A stepper motor sticks out 40 mm from the rear of a machine's beam, and hands must be kept off it. Measure x and y from the beam's centre, on its flat rear face. The motor is 57 mm square, centred at x 321.5, y 4.5, and shifts 1.5 mm either way in x when its belt is tensioned. Its plug reaches down to y −32, and the lead needs about 10 mm below that. The motor comes out through an opening in the face, x 290.5 to 355 and y −39 to 34.5, and the lead goes back into the beam through it. M3 threads are ready at x 270 and 370, y ±20. The rear face is 95 mm high and ends at x 375. The cover may stand out 60 mm at most. It should come off with one hex key. Indoor use; 300 a year.

The job is a light box that clears the motor and screws to a flat face. I cut it by laser from 1 mm DC01 steel and fold it in one piece, which needs no special tool. It is tumbled to blunt the edges, then powder-coated.

The box spans x 285 to 355. Inside that leaves 2.5 mm beside the motor at the end of its shift. It is 90 mm high, so there are 12 mm below the plug for the lead. At 46 mm deep it leaves 5 mm behind the motor.

A 20 mm flange on each side takes two M3 screws, all driven from the rear. The top and bottom walls stop 1 mm short of the beam. Only the flanges bear, so a small error in folding cannot make the cover rock.

The part in CadQuery (millimetres):

```python
"""X motor cover. Origin at the beam's centre, on its rear face; the cover stands out along -z."""

import cadquery as cq

CLEARANCE = {3: 3.4, 4: 4.5, 5: 5.5, 6: 6.6, 8: 9}
HOOD_X, HOOD_H, HOOD_D, HOOD_FLANGE, HOOD_T = (285, 355), 90, 46, 20, 1  # X motor cover
HOOD_SCREWS = [(x, y) for x in (HOOD_X[0] - 15, HOOD_X[1] + 15) for y in (-20, 20)]

(left, right), t = HOOD_X, HOOD_T
middle = ((left + right) / 2, 0, 0)
half_x, half_y = (right - left) / 2, HOOD_H / 2

# Front and flanged sides, bent to an inside radius of the sheet's thickness
hat = (
    cq.Workplane("XZ", origin=middle)
    .moveTo(0, -HOOD_D)
    .lineTo(half_x - 2 * t, -HOOD_D)
    .tangentArcPoint((2 * t, 2 * t))
    .lineTo(half_x, -2 * t)
    .tangentArcPoint((t, t))
    .lineTo(half_x + HOOD_FLANGE, -t)
    .lineTo(half_x + HOOD_FLANGE, 0)
    .lineTo(half_x + t, 0)
    .tangentArcPoint((-2 * t, -2 * t))
    .lineTo(half_x - t, -HOOD_D + 2 * t)
    .tangentArcPoint((-t, -t))
    .lineTo(0, -HOOD_D + t)
    .mirrorY()
    .extrude(half_y - 2.5 * t, both=True)
)

# Front and the two end walls
ends = (
    cq.Workplane("YZ", origin=middle)
    .moveTo(0, -HOOD_D)
    .lineTo(half_y - 2 * t, -HOOD_D)
    .tangentArcPoint((2 * t, 2 * t))
    .lineTo(half_y, -t)
    .lineTo(half_y - t, -t)
    .lineTo(half_y - t, -HOOD_D + 2 * t)
    .tangentArcPoint((-t, -t))
    .lineTo(0, -HOOD_D + t)
    .mirrorY()
    .extrude(half_x - 2.5 * t, both=True)
)

screws = cq.Workplane("XY").pushPoints(HOOD_SCREWS).circle(CLEARANCE[3] / 2).extrude(-t)

result = hat.union(ends).cut(screws)
```
